Five of these hold the brake of a mower's clutch on its flange, 100,000 a year.

- Each goes through a 3.04 mm steel plate and a 9 mm nylon spacer, or through one steel block of the same 12.04 mm height. The holes are 6.6 mm or slightly wider.
- Below is a steel flange, 4.4 to 4.8 mm thick, with a 5 mm hole.
- The rivet must press the stack onto the flange with about 1 kN, although moulded spacers vary in height.
- Plate and flange are opposite poles of a magnet. The rivet must not lead flux between them.
- Brake drag is about 65 N for all five.
- Access from both ends; wet surroundings.

Ordinary steel would short the magnet, so the rivet is of stainless 304, which also stands the wet. It is cold headed from wire.

The 6.4 mm body fills the wide holes, and a 4.8 mm tenon enters the flange. The shoulder between them is 11.64 mm under the head, 0.4 mm short of the flange. If it touched, the rivet would be tight and the stack loose; this way the head always presses on the stack, even when a spacer is a little low.

A solid stainless tail would take a heavy blow, close to brittle parts. I make the tail hollow, with a 3.2 mm bore, and roll it outward to 7.5 mm. The ring that is left has 10 mm², so 1 kN pulls it with 100 MPa.

The rolled tail is laid out for the thickest flange, 16.8 mm under the head. On a 4.4 mm flange the tool must roll about 0.35 mm further, so it has to stop by force and not by height. The head is 10.5 mm across and 2.6 mm high.

The model, in CadQuery:

```python
"""Brake rivet."""

import cadquery as cq

SHELL_T = 4.76
PLATE_T = 3.04  # 11 gauge
HOLDER_H = 9
BRAKE_HEAD = 10.5, 2.6
BRAKE_BODY_D = 6.4
TENON_D = 4.8
TENON_BORE = 3.2
BRAKE_TAIL = (7.5, 0.9)
BRAKE_DRAW = 0.4  # the room under a brake rivet's shoulder


def rivet_head(d, head):
    """The half section of a flat head on z = 0, from the shank to the axis."""
    head_d, head_h = head
    return [(d / 2, 0), (head_d / 2, 0, 0.6), (head_d / 2, head_h, 0.9), (0, head_h)]


def brake_rivet_shank(rolled):
    (tail_d, tail_h), bore_r, tenon_r = BRAKE_TAIL, TENON_BORE / 2, TENON_D / 2
    shoulder, grip = PLATE_T + HOLDER_H - BRAKE_DRAW, PLATE_T + HOLDER_H + SHELL_T
    length = grip + tail_h * (tail_d ** 2 - TENON_BORE ** 2) / (TENON_D ** 2 - TENON_BORE ** 2)
    tail = [(bore_r, -grip - tail_h, 0.3), (tail_d / 2, -grip - tail_h, 0.6), (tail_d / 2, -grip), (tenon_r, -grip)] if rolled else [
        (bore_r, -length), (tenon_r, -length, 0.3)]
    return [(0, 1.5 - grip), (bore_r, 1 - grip), *tail, (tenon_r, -shoulder), (BRAKE_BODY_D / 2, -shoulder)]


rolled = True
corners = brake_rivet_shank(rolled) + rivet_head(BRAKE_BODY_D, BRAKE_HEAD)

solid = (
    cq.Workplane("XZ")
    .polyline([corner[:2] for corner in corners])
    .close()
    .revolve(360, (0, 0, 0), (0, 1, 0))
)

# corners given as (x, z, radius) are rounded
for x, z, radius in (corner for corner in corners if len(corner) == 3):
    solid = (
        solid.edges("%CIRCLE")
        .filter(lambda e: abs(e.radius() - x) < 1e-3 and abs(e.Center().z - z) < 1e-3)
        .fillet(radius)
    )

result = solid
```
